A toy robot's head is fixed to its torso, and this part joins them. The torso is two shells that meet across the middle of the neck opening; the head must be held by the rear one before the front one goes on.

Datum: middle of the opening, at the roof's top face.

- Roof 2 mm thick, falling 1° to front and rear from the datum; opening 30.2 × 16.2 mm with round ends.
- The head's underside is a flat 34 × 20 mm pad at the datum, with pilot holes for 2.3 mm screws at ±10 mm across.
- Rear shell: two bosses for 2.3 mm screws at ±6 mm, 7 mm down, their faces 8.6 mm behind the datum.
- Twelve wires, 0.9 mm each, pass through the middle. The head's cable hole is 11 × 8 mm.
- Load: 110 N from above, up to 23 mm behind the datum and 45 mm over it, while the figure leans back 6°.
- No screw may show from outside. 60,000 a year.

The load tries to tip the head backward: 109 × 23 + 11.5 × 45 = 3,020 N mm. The pad, 10 mm deep behind the middle, resists 1,090 N mm by itself. The other 1,930 N mm must be held down in front, at about 19 mm from the pad's rear edge: about 100 N. So the part is a plug with a flange that hooks under the roof.

The plug is 30 × 16 mm and ends level with the roof's ridge, so the head rests on both. The flange is 34 × 20 mm and 1.6 mm thick, 0.14 to 0.3 mm under the roof, so it never keeps the shells from closing.

A 2 mm lug, 20 mm wide, hangs down to the rear bosses. Two screws through it hold the head while the front is still open.

The plug is hollow from below. The head's screws go up through its 1.6 mm top, with their heads hidden inside, beside an 11 × 8 mm hole for the wires. Moulded ABS makes it in one piece; a slide forms the lug's holes.

The part in CadQuery (millimetres):

```python
"""Neck. The brief's datum lies at z = TORSO_TOP, 93.3 over the origin; x runs across, y to the rear and z up."""

import cadquery as cq

SIDES = (1, -1)
WALL = 2
DRAFT = 0.6
PLAY = 0.1  # a side, between mouldings that are fixed to each other
CLEAR_D = 2.6
TORSO_TOP = 93.3
NECK_W, NECK_D, NECK_FLANGE, NECK_SCREW_X, NECK_HOLE = 30, 16, 2, 10, (11, 8)
NECK_TOP, NECK_T = TORSO_TOP, 1.6
NECK_SHOULDER = TORSO_TOP - WALL - 3 * PLAY
NECK_FOOT = NECK_SHOULDER - NECK_T
LUG_W, LUG_H, LUG_T, LUG_Y = 20, 6.2, 2, 8.6  # the lug by which two screws clamp the neck to the back shell, and its rear face
LUG_SCREWS = [(s * 6, NECK_FOOT - LUG_H / 2) for s in SIDES]  # x, z


def neck_hollow():
    return (
        cq.Workplane("XY", origin=(0, 0, NECK_FOOT))
        .slot2D(NECK_W - 3, NECK_D - 3)
        .extrude(NECK_TOP - NECK_SHOULDER, taper=DRAFT)
    )


def lug_holes():
    return (
        cq.Workplane("XZ", origin=(0, LUG_Y, 0))
        .pushPoints(LUG_SCREWS)
        .circle(CLEAR_D / 2)
        .extrude(LUG_T + 0.1)
    )


flange = (
    cq.Workplane("XY", origin=(0, 0, NECK_FOOT))
    .slot2D(NECK_W + 2 * NECK_FLANGE, NECK_D + 2 * NECK_FLANGE)
    .extrude(NECK_T, taper=4)
    .faces(">Z")
    .edges()
    .chamfer(0.5)
)
collar = (
    cq.Workplane("XY", origin=(0, 0, NECK_SHOULDER))
    .slot2D(NECK_W, NECK_D)
    .extrude(NECK_TOP - NECK_SHOULDER, taper=DRAFT)
)
lug = (
    cq.Workplane(cq.Plane((0, LUG_Y, NECK_FOOT), (1, 0, 0), (0, 0, -1)))
    .rect(LUG_W, 4 * LUG_T / 2)
    .extrude(LUG_H, taper=DRAFT)
    .cut(
        cq.Workplane("XY", origin=(0, LUG_Y, NECK_FOOT + 1))
        .box(LUG_W + 2, 2 * LUG_T, LUG_H + 2, centered=(True, False, False))
        .translate((0, 0, -LUG_H - 2))
    )  # its rear face is square
)
opening = (
    cq.Workplane("XY", origin=(0, 0, NECK_SHOULDER))
    .rect(*NECK_HOLE)
    .extrude(4)
    .edges("|Z")
    .fillet(2)
)
screw_holes = (
    cq.Workplane("XY", origin=(0, 0, NECK_SHOULDER))
    .pushPoints([(s * NECK_SCREW_X, 0) for s in SIDES])
    .circle(CLEAR_D / 2)
    .extrude(4)
)

result = (
    flange.union(collar)
    .union(lug)
    .cut(neck_hollow())
    .cut(lug_holes())
    .cut(opening)
    .cut(screw_holes)
)
```
